A pushed floor scrubber weighs 225 kg when full, and at worst all of it rests on two main wheels on one fixed axle. The squeegee's lifting arm also turns on this axle.

Distances are from the middle, the same on both sides:

- Chassis walls from 168 to 172 mm, with 20.3 mm holes.
- The arm's plain bushes, 20 mm bore, just inside the walls.
- Two 6004 bearings (20 mm bore) in each wheel, the outer one ending at 248 mm.
- Tyre centre at 232 mm.

The wheels must come off with ordinary tools, and tightening their fasteners must not squeeze the bearings or the chassis. The axle gets splashed with water and detergent. 1,500 a year.

Each wheel carries up to 1,104 N, 62 mm outside the middle of the chassis wall. That bends the axle with 68 N·m, or about 88 MPa on a solid 20 mm bar, which C45 takes easily.

Bushes and bearings share one diameter, so the bar is plain from end to end, with no shoulders. It is ground to 19.96 mm so that both slide on, and zinc plated against rust.

The length is 496.8 mm. Each end therefore stands 0.4 mm beyond the outer bearing, and a washer bolted there seats on the axle and leaves the bearings unsqueezed. The ends are tapped M8, 20 mm deep, for one bolt each. The holes stop well outside the chassis wall, where the bending is greatest. A 1 mm chamfer helps the bearings on.

CAD program (build123d, mm):

```python
"""Axle."""

import math
from build123d import *

WHEEL_X = 206
AXLE_D = 20
BEARING_AT = (4, 30)
END_TAP = 20
SHAFT_PLAY = 0.04
END_FLOAT = 0.4
AXLE_L = 2 * (WHEEL_X + BEARING_AT[1] + 12 + END_FLOAT)


def cos(a):
    return math.cos(math.radians(a))


def tan(a):
    return math.tan(math.radians(a))


def outline(points, grow=0.0):
    """A face from corners (u, v) or (u, v, radius), grown all round."""
    spots = [Vector(*p[:2]) for p in points]
    way = math.copysign(1, sum(a.cross(b).Z for a, b in zip(spots, spots[1:] + spots[:1])))
    corners = []
    for k, p in enumerate(spots):
        a, b = (p - spots[k - 1]).normalized(), (spots[(k + 1) % len(spots)] - p).normalized()
        p += Vector(a.Y + b.Y, -a.X - b.X) * (way * grow / (1 + a.dot(b)))
        r = points[k][2] + grow * math.copysign(1, way * a.cross(b).Z) if len(points[k]) > 2 and points[k][2] else 0
        half = a.get_angle(b) / 2
        corners.append((p - a * r * tan(half), p + (b - a).normalized() * r * (1 / cos(half) - 1), p + b * r * tan(half)) if r > 0.01 else (p,))
    edges = []
    for c, d in zip(corners, corners[1:] + corners[:1]):
        edges += [Edge.make_three_point_arc(*c)] * (len(c) > 1) if len(c) > 1 else []
        edges += [Edge.make_line(c[-1], d[0])] if (c[-1] - d[0]).length > 1e-4 else []
    return Face(Wire(edges))


def turned(points, mode=Mode.ADD, at=Location()):
    """Revolves corners (r, z) about the z axis of at."""
    return revolve(outline(points).moved(at * Plane.XZ.location), Axis.Z.located(at), mode=mode)


SIDES = (1, -1)
length = AXLE_L
d = AXLE_D - SHAFT_PLAY

with BuildPart() as bar:
    Cylinder(d / 2, length)
    chamfer(bar.edges().filter_by(GeomType.CIRCLE), 1)
    for side in SIDES:
        turned([(0, side * length / 2), (4, side * length / 2), (4, side * (length / 2 - END_TAP)), (3.4, side * (length / 2 - END_TAP)), (3.4, side * (length / 2 - END_TAP - 5)), (0, side * (length / 2 - END_TAP - 7))], Mode.SUBTRACT)

result = bar.part
```
